A boom's steel pan post drops through a Mitchell flat mount with a 75 mm bore and must be drawn down from below, by hand and with a simple bar. The post's thread is 73 mm with a 3.175 mm pitch, and its flange above the plate has a 50.5 mm radius. The moment to hold is 2.9 kN m. Under the plate there are 20 mm of height, and four M8 screws stand on a 60 mm radius. The only access is a window 62 degrees wide and 22 mm high in the surrounding sleeve, 146 mm across. Twelve a year.

Tipping about the flange's edge pulls the post with 2,900 / 0.0505 = 57 kN. A nut 14 mm high has 4.4 turns of this coarse thread. Even with only 60 % of the cylinder counted, that is about 30 MPa of shear, so 6061-T6 is enough. It is turned, threaded and anodised.

The outside diameter is 100 mm. That gives a 12.5 mm wide bearing face outside the plate's bore and stays 6 mm clear of the M8 screws.

The window decides the bar holes. Eight holes of 8.2 mm lie 45 degrees apart round the rim. The window leaves an 8 mm bar about 55 degrees of swing, so the next hole always comes within reach before the bar meets the window's end. The holes are blind, 8 mm deep at full diameter, and leave the thread whole.

CAD program (CadQuery, mm):

```python
"""Castle nut, at its height on the crane: the plate's underside, on which it bears, lies at z = MOUNT_Z."""

import cadquery as cq

MOUNT_Z = 1364
MITCHELL_THREAD = 73

nut = (
    cq.Workplane("XY", origin=(0, 0, MOUNT_Z - 14))
    .circle(50)
    .circle(MITCHELL_THREAD / 2)
    .extrude(14)
)

d, depth = 8.2, 8
drill = (
    cq.Workplane("XY", origin=(0, 0, MOUNT_Z - 7))
    .polyline([(50, 0), (50, d / 2), (50 - depth, d / 2), (50 - depth - 0.3 * d, 0)])
    .close()
    .revolve(360, (0, 0, 0), (1, 0, 0))
)

for k in range(8):
    nut = nut.cut(drill.rotate((0, 0, 0), (0, 0, 1), 360 * k / 8))

result = nut
```
